At the rear of a drone's belly a recess shelters an arming button and a service socket, and this part forms its walls; the yearly need is 100. The belly's 1.2 mm lid has a cut-out 152 mm wide with 5 mm corners, running 60 mm from its inner edge to the rear, and the belly's floor lies 21.7 mm above the lid's underside. The lid has two 3.4 mm screw holes 8 mm inboard of the cut-out's inner edge and 60 mm either side of the centre. Both devices have M12 necks with nuts 14 mm across flats inside the belly, and must withstand a thumb's push of about 50 N in rain.

The recess needs only an upright wall on three sides, because the belly's floor already roofs it and the rear stays open. I print it in PA12: lugs and wall come out as one piece, with no tool for 100 a year.

The wall is 2 mm thick and stands 0.3 mm inside the cut-out all round. It is 21.4 mm high, so it stops 0.3 mm short of the floor above. The two devices pass through 12.3 mm holes in the inner wall, 30 mm apart and 11.7 mm above the lid's underside, where their nuts clear both lid and floor.

Four lugs, 20 mm high, reach inboard over the lid's screw holes and stop 0.5 mm short of the floor. Their 2.3 mm pilots, 10 mm deep, take thread-forming screws from below, so no inserts are needed.

With only the two outer lugs, the inner wall would be too weak for the thumb's push. It would be a strip between lugs 120 mm apart, and 50 N on the socket, 50 mm from the nearer lug, gives 50 × 70 × 50 / 120 = 1460 N mm at the socket's hole. The hole leaves 21.4 - 12.3 = 9.1 mm of the wall's height, or 9.1 × 2² / 6 = 6.1 mm³: about 240 MPa, where PA12 bears some 48, and the lid's edge props only the wall's foot. So two more lugs stand at y = 25, between the devices, and at y = -5, beyond the socket; they pass the nuts' corners by 2.4 mm. The widest gap between lugs beside a device is 26 mm. The lugs keep the wall from turning at both ends of the gap, so the push gives at most 50 × 26 / 8 = 163 N mm at the hole: about 27 MPa. The two inner lugs need screws of their own, so I ask the lid's designer for two more 3.4 mm holes at y = 25 and y = -5, in line with the present two.

The model, in build123d:

```python
"""Connector bay, in the drone's coordinates: x runs from its centre to the rear, and the lid's underside lies at z = 385.3."""

from build123d import *

SCREW_PILOT = 2.3  # for 2.9 thread-forming screws
LID_WALL = 1.2
LID_Z = 385.3
BELLY_Z = 407
BELLY_L = 350
BELLY_W = 250
BAY_X, BAY_W, BAY_R, BAY_WALL = 115, 152, 5, 2
BAY_SCREWS = [(BAY_X - 8, y) for y in (-60, -5, 25, 60)]  # the inner two brace the wall beside the devices
BAY_Z = 397
BUTTON_Y = 40
PORT_Y = 10
BASE = (Align.CENTER, Align.CENTER, Align.MIN)


def bay_outline(inset=0.0):
    with BuildSketch() as outline:
        with Locations((BAY_X + inset, 0)):
            RectangleRounded(BELLY_L / 2, BAY_W - 2 * inset, BAY_R - inset, align=(Align.MIN, Align.CENTER))
    return outline.sketch


low = LID_Z + LID_WALL
with BuildPart() as bay:
    with BuildSketch(Plane.XY.offset(LID_Z)):
        add(bay_outline(0.3))
        add(bay_outline(0.3 + BAY_WALL), mode=Mode.SUBTRACT)
        Rectangle(BELLY_L - 2, BELLY_W, mode=Mode.INTERSECT)
    extrude(amount=BELLY_Z - LID_Z - 0.3)
    with BuildSketch(Plane.XY.offset(low)):  # screw lugs
        with Locations(*[(x + 2, y) for x, y in BAY_SCREWS]):
            RectangleRounded(14, 9, 1)
    extrude(amount=20)
    with Locations(*[(x, y, low) for x, y in BAY_SCREWS]):
        Cylinder(SCREW_PILOT / 2, 10, align=BASE, mode=Mode.SUBTRACT)
    with BuildSketch(Plane.YZ.offset(BAY_X)):  # arming button and service socket
        with Locations((BUTTON_Y, BAY_Z), (PORT_Y, BAY_Z)):
            Circle(6.15)
    extrude(amount=BAY_WALL + 1, mode=Mode.SUBTRACT)

result = bay.part
```
